- Front frame of a resin printer; carries door, screen and fascia. 300 a year.
- x from the middle, y back from the front, z from the floor.
- Side frames, y 19.05: M4 at x ±191.8, z 145, 290, 440, 640, 800, 960.
- Skins, 1.9 thick: outside 404 wide, z 22 to 1122, corners R32.
- Door, 2.2 kg: 389 wide, z 536 to 1114.5, back y 14.44, on 1.6 foam. Its view: 332 wide, z 564 to 1093.
- Hinges: M4 at x −188.5, z 585.5 and 1040.5, each ±12.6.
- Earth strap bows back at x −183, z 660 to 775; its stud on the door, x −185, z 775, reaches back to y 16.5.
- Catches M14 x 1: x 183.5, z 585, 1027. Interlock M8 x 1, ejector M10 x 1: x 181, z 880, 685.
- Fascia: 392 wide, 3 thick, z 28 to 502.5; magnets 12 x 3 under 1 mm discs at x ±179, z 90, 260, 470.
- Screen: 315 x 190, middle z 381; bracket M4 on 356 x 80.
- Base plate: its tongue, 326 wide, z 58 to 70.7, reaches into the lower opening to y 9.

Door and fascia must both sit inside one rim, at different depths, and the door needs a flat face to seal on. I mill all of it from one 19.05 mm plate of 6061-T6, then powder-coat it, except where it is screwed to the side frames, which earth it. Threads and magnet seats are plugged too: a coat of 0.07 would leave the 12.1 seats 11.96 wide, too tight for 12 mm magnets. Folded sheet would need added blocks for the threads and a separate rim.

The door's pocket is 15.5 deep. That leaves 1.06 behind the door, so the 1.6 foam is squeezed by a third. The remaining 3.55 of metal still gives the fine threads of catches, interlock and ejector three turns. The pocket clears the door by 2 mm at each side.

The fascia's pocket is only 3.5 deep. Behind it 15.55 remains, enough for blind M4 threads for the screen's bracket and magnet seats 4 deep, which take magnet and disc together.

Behind the 8 mm rim the outline steps in by 2.1, so the 1.9 skins lap over it and end level with the rim. The chamber opening is 2 mm wider all round than the door's view. A slot 14 wide lets the earth strap bow back as the door shuts.

The model, in build123d:

```python
"""Surround."""

from build123d import *

BACK = (0, 1, 0)
FRONT = (0, -1, 0)
SIDES = (-1, 1)


def pair(x, *rows):
    """Places at -x and +x in each row."""
    return [(s * x, v) for v in rows for s in SIDES]


def four(a, b, at=(0, 0)):
    """The corners of a rectangle a x b."""
    return [(at[0] + s * a / 2, at[1] + t * b / 2) for t in SIDES for s in SIDES]


PITCH = {3: 0.5, 4: 0.7, 5: 0.8, 6: 1, 8: 1.25, 10: 1.5}
CLEAR = {3: 3.4, 4: 4.5, 5: 5.5, 6: 6.6, 8: 9, 10: 11}
WIDTH = 404
HEIGHT = 1100
CORNER = 32
BOTTOM = 22
TOP = BOTTOM + HEIGHT
FRONT_T, RIM_W, RIM_D, RIM_R = 19.05, 5.5, 8, 1.5
EDGE_X = 191.8
FASCIA_SCREWS, DOORWAY_SCREWS = pair(EDGE_X, 145, 290, 440), pair(EDGE_X, 640, 800, 960)
POCKET_X = WIDTH / 2 - RIM_W
BAND_Z0, BAND_Z1 = 503, 534
FASCIA_D = 3.5
BAY_OPENING = (340, 46, 480)
FASCIA_MAGNETS, FASCIA_MAGNET, FASCIA_DISC = pair(179, 90, 260, 470), (12, 3), (10, 1)
FASCIA_SEAT = (FASCIA_MAGNET[0] + 0.1, FASCIA_MAGNET[1] + FASCIA_DISC[1])
SCREEN_Z = 381
BRIDGE_SCREWS = four(356, 80)
DOOR_POCKET_D = 15.5
WINDOW_W = 332
WINDOW_Z0 = 564
WINDOW_Z1 = 1093
WINDOW_R = 15
HINGE_X = -188.5
HINGE_ZS = (585.5, 1040.5)
FORK_SCREW = 12.6
CATCH_ZS = (585, 1027)
KEEPER_X = 183.5
CATCH_NOSE = 14
JAMB_X, REED_NOSE, REED_Z = 181, 8, 880
EJECTOR_NOSE = 10
EJECTOR_Z = 685
DOOR_STUD = (-185, 775)
STRAP_SLOT_X = -183
STRAP_W = 14
STRAP_SLOT_L = 115


def facing(points, way):
    return Locations(*[Plane(p, z_dir=way) for p in points])


def rod(points, way, d, length, mode=Mode.ADD):
    with facing(points, way):
        Cylinder(d / 2, length, align=(Align.CENTER, Align.CENTER, Align.MIN), mode=mode)


def cone(points, way, d0, d1, length, mode=Mode.ADD):
    with facing(points, way):
        Cone(d0 / 2, d1 / 2, length, align=(Align.CENTER, Align.CENTER, Align.MIN), mode=mode)


def drill(points, way, d, depth):
    rod(points, way, d, depth, Mode.SUBTRACT)


def tap(points, way, d, depth):
    """A blind thread; the drill goes three pitches deeper."""
    drill(points, way, d, depth)
    drill(points, way, d - PITCH[d], depth + 3 * PITCH[d])


def countersink(points, way, d, depth):
    drill(points, way, CLEAR[d], depth)
    cone(points, way, 2.24 * d, d, 0.62 * d, Mode.SUBTRACT)


def on_y(y, places):
    return [(x, y, z) for x, z in places]


def about(centre, places):
    return [(centre[0] + u, centre[1] + v) for u, v in places]


def front(y):
    """The sketch plane at y, with the axes x and z."""
    return Plane.XZ.offset(-y)


def panel(width, z0, z1, low_r, high_r=None):
    """An upright rectangle with round corners, drawn in the open sketch."""
    with Locations((0, (z0 + z1) / 2)):
        shape = Rectangle(width, z1 - z0)
    corners = shape.vertices().group_by(Axis.Y)
    fillet(corners[0], low_r)
    fillet(vertices().group_by(Axis.Y)[-1], high_r or low_r)


def round_window(by, mode=Mode.ADD):
    """The door's window, wider all round."""
    with Locations((0, (WINDOW_Z0 + WINDOW_Z1) / 2)):
        RectangleRounded(WINDOW_W + 2 * by, WINDOW_Z1 - WINDOW_Z0 + 2 * by, WINDOW_R + by, mode=mode)


with BuildPart() as surround:
    with BuildSketch(front(0)):
        panel(WIDTH, BOTTOM, TOP, CORNER)
    extrude(amount=RIM_D, dir=BACK)
    fillet(surround.faces().sort_by(Axis.Y)[0].edges(), RIM_R)
    with BuildSketch(front(RIM_D)):  # the skins lap over this step
        panel(WIDTH - 4.2, BOTTOM + 2.1, TOP - 2.1, CORNER - 2.1)
    extrude(amount=FRONT_T - RIM_D, dir=BACK)
    with BuildSketch(front(0)):
        panel(2 * POCKET_X, BAND_Z1, TOP - RIM_W, 5, CORNER - RIM_W)
    extrude(amount=DOOR_POCKET_D, dir=BACK, mode=Mode.SUBTRACT)
    with BuildSketch(front(0)):
        panel(2 * POCKET_X, BOTTOM + RIM_W, BAND_Z0, CORNER - RIM_W, 3.2)
    extrude(amount=FASCIA_D, dir=BACK, mode=Mode.SUBTRACT)
    with BuildSketch(front(0)):
        panel(*BAY_OPENING, 10)
        round_window(2)
        with Locations((STRAP_SLOT_X, DOOR_STUD[1] - STRAP_SLOT_L / 2)):  # outside the gasket, for the door's earth strap
            SlotCenterToCenter(STRAP_SLOT_L, STRAP_W, rotation=90)
    extrude(amount=FRONT_T, dir=BACK, mode=Mode.SUBTRACT)
    countersink(on_y(FASCIA_D, FASCIA_SCREWS), BACK, 4, FRONT_T)
    drill(on_y(FASCIA_D, FASCIA_MAGNETS), BACK, *FASCIA_SEAT)  # a suction cup takes the fascia off them
    countersink(on_y(DOOR_POCKET_D, DOORWAY_SCREWS), BACK, 4, FRONT_T)
    countersink([(HINGE_X, FRONT_T, z + s * FORK_SCREW) for z in HINGE_ZS for s in SIDES], FRONT, 4, FRONT_T - DOOR_POCKET_D)
    drill([(KEEPER_X, DOOR_POCKET_D, z) for z in CATCH_ZS], BACK, CATCH_NOSE, FRONT_T)
    drill([(JAMB_X, DOOR_POCKET_D, EJECTOR_Z)], BACK, EJECTOR_NOSE, FRONT_T)
    drill([(JAMB_X, DOOR_POCKET_D, REED_Z)], BACK, REED_NOSE, FRONT_T)
    tap(on_y(FRONT_T, about((0, SCREEN_Z), BRIDGE_SCREWS)), FRONT, 4, 10)

result = surround.part
```
